- The moving plate of a spring-closed, magnet-opened holding brake. Springs push it against a friction disc; a coil pulls it back.
- Datum: the disc's face, z toward the magnet.
- Disc: friction ring Ø80 to Ø120. The hub inside it is Ø72.
- Magnet: pole face at z = 6.0; inner pole Ø76–92, outer pole Ø120–147. The plate must travel 0.2 mm, and may add only ±0.01 mm to that gap.
- Six springs, Ø10, 239 N each, on a 133 mm circle from 15°.
- Three fixed posts, Ø10, on the same circle at 105°, 225° and 345°, guide the plate and take its torque, up to 29 N m.
- Housing bore round it: Ø155.
- Dry, warm, some lining dust. 4,000 a year.

The plate closes the magnet's circuit, so it is mild steel. The space of 6.0 mm less the 0.2 mm stroke sets its thickness at 5.8 mm.

Flux from the inner pole crosses it at Ø92 through π × 92 × 5.8 = 1,680 mm², against 2,110 mm² of pole face. The plate is therefore the more heavily loaded of the two, and I take nothing out of it there.

It is laser-cut from sheet, and both faces are ground to hold ±0.01 mm.

The outside is 148 mm, to cover the outer pole and the springs. The 76 mm bore clears the hub by 2 mm all round.

Three notches 10.6 mm wide, open at the rim, slide on the posts with 0.3 mm each side. Each post takes 29 / (3 × 0.0665) = 145 N. The plate drops over the posts from the disc's side.

The model, in CadQuery:

```python
"""Pressure plate."""

import cadquery as cq

BRAKE = 148
BRAKE_CIRCLE = 133
SPACER_ANGLE = 105
BRAKE_PLATE = 5.8
PLATE_BORE = 76
SPACER = 10
SPACER_NOTCH = 10.6

plate = (
    cq.Workplane("XY")
    .circle(BRAKE / 2)
    .circle(PLATE_BORE / 2)
    .extrude(BRAKE_PLATE)
    .polarArray(BRAKE_CIRCLE / 2 + SPACER, SPACER_ANGLE, 360, 3)  # it slides on the spacers, which take its torque
    .slot2D(2 * SPACER + SPACER_NOTCH, SPACER_NOTCH)
    .cutBlind(BRAKE_PLATE)
)

result = plate
```
